The reducer that bends a robot's wrist is driven through a bevel gear on its input shaft. That gear is wanted, 1,000 times a year.

Heights are from the point where its axis meets the mate's at 90°.

- The mate has 24 straight teeth, module 2.5, pressure angle 20°, and the ratio is 1:1. The mate's toe face is 24 mm from the crossing point along its own axis.
- The input shaft is 14.98 mm in diameter. It runs from its end at 24.3 mm to a 24 mm shoulder at 43.5 mm, with an M6 thread in the end and a 5 × 5 × 18 mm key.
- Nothing fixed to this gear may come nearer the crossing point than 12 mm, as another drive passes there.
- It must be possible to set the mesh at assembly and to remove the gear.
- Load 20 N·m at the peak, reversing, at up to 2,030 rpm in grease.

The gear needs 24 teeth of module 2.5, and its toe lies at 24 mm like the mate's. That leaves 12 mm towards the crossing point for an end washer and an M6 head, which take 8.

The hub reaches back to 43 mm. Half a millimetre then remains before the shaft's shoulder, and a shim of the right thickness there sets the mesh. The shaft ends 0.3 mm inside the gear, so the washer clamps gear, shim and shoulder together.

The bore is 15 mm, a push fit that comes apart by hand. The key takes 20 / 0.0075 = 2,670 N and uses nearly the whole 19 mm of length. The hub is 30 mm across and leaves 5 mm of steel over the keyway, which is broached through.

I turn the blank from 16MnCr5 and mill straight teeth. Case hardening gives them a hard face for running against an equally hard mate.

CAD program (build123d, mm):

```python
"""Bend bevel gear."""

import math
from typing import NamedTuple
from build123d import *

X = Vector(1, 0, 0)
Z = Vector(0, 0, 1)


def polar(r, angle):
    return r * math.cos(math.radians(angle)), r * math.sin(math.radians(angle))


class Key(NamedTuple):
    """DIN 6885 A parallel key; sunk: depth of its seat in the shaft; room: over it in the hub."""
    width: float
    height: float
    length: float
    sunk: float
    room: float = 0.3


def oblong(x0, y0, x1, y1, r=0):
    return [(x0, y0, r), (x1, y0, r), (x1, y1, r), (x0, y1, r)]


LEAD_IN = 0.5
THINNED = {0.5: 0.02, 1: 0.06, 1.5: 0.06, 2: 0.075, 2.5: 0.025}
LONG_KEY = Key(5, 5, 18, 3)
MITRE_MODULE = 2.5
B_MITRE = (24, 24)
B_MITRE_BACK = 43
ROD_D = 15


def outline(corners):
    """A flat face through corners (x, y) or (x, y, radius)."""
    ends = []
    for before, corner, after in zip([corners[-1], *corners], corners, [*corners[1:], corners[0]]):
        at, r = Vector(*corner[:2]), corner[2] if len(corner) > 2 else 0
        u, v = (Vector(*before[:2]) - at).normalized(), (Vector(*after[:2]) - at).normalized()
        half = math.radians(u.get_angle(v)) / 2
        ends.append((at + u * r / math.tan(half), at + (u + v).normalized() * (r / math.sin(half) - r), at + v * r / math.tan(half)) if r else (at,))
    edges = []
    for here, there in zip(ends, [*ends[1:], ends[0]]):
        if len(here) > 1:
            edges.append(Edge.make_three_point_arc(*here))
        if (there[0] - here[-1]).length > 1e-4:
            edges.append(Edge.make_line(here[-1], there[0]))
    face = Face(Wire(edges))
    return face if face.normal_at().Z > 0 else outline(corners[::-1])


def spun(profile, plane=Plane.XY):
    """A profile of (radius, height[, fillet]) turned about the plane's normal."""
    return Solid.revolve(plane * (Plane.XZ * outline(profile)), 360, Axis(plane.origin, plane.z_dir))


def rod(d, start, end, plane=Plane.XY):
    return Solid.make_cylinder(d / 2, end - start, plane.offset(start))


def prism(corners, start, end, plane=Plane.XY):
    return Solid.extrude(plane.offset(start) * outline(corners), plane.z_dir * (end - start))


def broken(profile, size=LEAD_IN):
    """A turned profile, listed anticlockwise, with its square outside corners chamfered."""
    out = []
    for before, at, after in zip([profile[-1], *profile], profile, [*profile[1:], profile[0]]):
        u, v = Vector(*at) - Vector(*before), Vector(*after) - Vector(*at)
        if at[0] and u.normalized().cross(v.normalized()).Z > 0.999 and min(u.length, v.length) > 2.5 * size:
            out += [(round(p.X, 4), round(p.Y, 4)) for p in (Vector(*at) - u.normalized() * size, Vector(*at) + v.normalized() * size)]
        else:
            out.append(at)
    return out


def drill(*groups):
    """Cuts groups of holes in the piece being built."""
    for h in groups:
        r, core = h.d / 2, h.core / 2
        mouth = [(0, h.sink[1]), (h.sink[0] / 2, h.sink[1]), (h.sink[0] / 2, 0)] if h.sink else [(0, 0)]
        step = [(core, -h.depth), (core, -h.drilled)] if core < r else []
        floor = [(0, -h.depth)] if h.through else [*step, (0, -h.drilled - core / math.tan(math.radians(h.point / 2)))]
        cutter = spun([*mouth, (r, 0), (r, -h.depth), *floor])
        add([h.face.location * Pos(u, v) * cutter for u, v in h.spots], mode=Mode.SUBTRACT)


def half_tooth(module, teeth, r):
    """Half the angle, in radians, that a 20 degree involute tooth covers at radius r."""
    pitch = module * teeth / 2
    involute = lambda radius: math.tan(a := math.acos(min(1, pitch * math.cos(math.radians(20)) / radius))) - a
    return (math.pi / 2 - THINNED[module] / module) / teeth + involute(pitch) - involute(r)


def cut_teeth(gear):
    """Cuts spur teeth in the blank being built."""
    root = gear.tip - 2.25 * gear.module
    low = max(root, gear.module * gear.teeth / 2 * math.cos(math.radians(20)))
    radii = [low + (gear.tip - low) * f for f in (0, 0.12, 0.36, 0.66, 1)]
    at = lambda k, side, r: (*polar(r, 360 * k / gear.teeth + side * math.degrees(half_tooth(gear.module, gear.teeth, r))), gear.start)
    gaps = []
    for k in range(gear.teeth):
        left, right = [at(k, 1, r) for r in radii], [at(k + 1, -1, r) for r in radii]
        beyond = at(k + 0.5, 0, gear.tip + gear.module)
        edges = [Edge.make_spline(left), Edge.make_spline(right), Edge.make_line(left[-1], beyond), Edge.make_line(beyond, right[-1]),
                 Edge.make_three_point_arc(at(k, 1, root), at(k + 0.5, 0, root), at(k + 1, -1, root))]
        if low > root:
            edges += [Edge.make_line(at(k, 1, root), left[0]), Edge.make_line(at(k + 1, -1, root), right[0])]
        gaps.append(Solid.extrude(Face(Wire(edges)), Z * (gear.end - gear.start)))
    add(gaps, mode=Mode.SUBTRACT)


def hub_flanks(hub):
    """Three points on each flank in a splined bore, anticlockwise round it."""
    half = lambda r: math.degrees(half_tooth(hub.module, hub.teeth, r) + THINNED[hub.module] / hub.module / hub.teeth)
    radii = [hub.tip + rise * hub.module for rise in (-1.9, -1, 0.25)]
    return [[polar(r, 360 * k / hub.teeth - sense * half(r)) for r in radii[::sense]] for k in range(hub.teeth) for sense in (1, -1)]


def cut_hub(hub):
    """Cuts splines in the bore of the piece being built."""
    flanks = hub_flanks(hub)
    edges = [edge for flank, after in zip(flanks, [*flanks[1:], flanks[0]]) for edge in (Edge.make_three_point_arc(*flank), Edge.make_line(flank[-1], after[0]))]
    add(Solid.extrude(Pos(0, 0, hub.start) * Face(Wire(edges)), Z * (hub.end - hub.start)), mode=Mode.SUBTRACT)


def mitre_head(teeth, toe):
    """The turned outline of a mitre gear's head, its apex at the origin: toe, heel and back."""
    pitch, step = MITRE_MODULE * teeth / 2, MITRE_MODULE / math.sqrt(2)
    return [(toe * (pitch + step) / (pitch - step), toe), (pitch + step, pitch - step), (pitch - 3, pitch + 3)]


def mitre_flank(teeth, count):
    """Points, at the heel, of one involute flank of the tooth gap that lies on +x: from over the tip down to the root."""
    pitch = MITRE_MODULE * teeth / 2
    cone, virtual, flank = pitch * math.sqrt(2), teeth * math.sqrt(2), []
    for k in range(count):
        r = cone + 1.25 * (1 - 2 * k / (count - 1)) * MITRE_MODULE
        angle = math.pi / virtual - half_tooth(MITRE_MODULE, virtual, r)
        flank.append(Vector(pitch, r * math.sin(angle), pitch) + Vector(1, 0, -1).normalized() * (r * math.cos(angle) - cone))
    return flank


def cut_mitre_teeth(teeth):
    """Cuts straight bevel teeth in the blank being built, the first tooth on +x."""
    sections = []
    for share in (0.55, 1.04):
        left, right = ([Vector(p.X, k * p.Y, p.Z) * share for p in mitre_flank(teeth, 9)] for k in (1, -1))
        sections.append(Wire([Edge.make_spline(left), Edge.make_line(left[-1], right[-1]), Edge.make_spline(right[::-1]), Edge.make_line(right[0], left[0])]))
    gap = Solid.make_loft(sections, True)
    add([Rot(0, 0, 360 * (k + 0.5) / teeth) * gap for k in range(teeth)], mode=Mode.SUBTRACT)


def keyway_top(key, d):
    return d / 2 - key.sunk + key.height + key.room


def cut_keyway(key, d, start, end):
    add(prism(oblong(0, -key.width / 2, keyway_top(key, d), key.width / 2), start, end), mode=Mode.SUBTRACT)


def key_seat(key, d, z):
    """The floor of a key's seat on the +x side of a shaft."""
    return Plane((d / 2 - key.sunk, 0, z), Z, X)


def key_solid(key, plane=Plane.XY):
    return prism(oblong(-key.length / 2, -key.width / 2, key.length / 2, key.width / 2, key.width / 2), 0, key.height, plane)


def turned(profile, holes=(), gears=(), mitre=None, keyway=None, seats=(), groove=None, hub=None, necks=()):
    """A piece of revolution with its holes, teeth, keyway (key, bore, from, to), key seats (key, shaft, height), the splines of its hub,
    and a groove in its bore or necks round it (diameter, from, to)."""
    with BuildPart() as piece:
        revolve(Plane.XZ * outline(profile), Axis.Z)
        drill(*holes)
        for gear in gears:
            cut_teeth(gear)
        if mitre:
            cut_mitre_teeth(mitre[0])
        if groove:
            add(rod(*groove), mode=Mode.SUBTRACT)
        if keyway:
            cut_keyway(*keyway)
        if hub:
            cut_hub(hub)
        for d, *span in necks:
            add(rod(d + 6, *span) - rod(d, *span), mode=Mode.SUBTRACT)
        for key, d, z in seats:
            add(key_solid(key, key_seat(key, d, z)), mode=Mode.SUBTRACT)
    return piece.part


BEND_BEVEL = dict(profile=broken([(7.5, B_MITRE[1]), *mitre_head(*B_MITRE), (15, 33), (15, B_MITRE_BACK), (7.5, B_MITRE_BACK)]), mitre=B_MITRE, keyway=(LONG_KEY, ROD_D, B_MITRE[1], B_MITRE_BACK))

result = turned(**BEND_BEVEL)
```
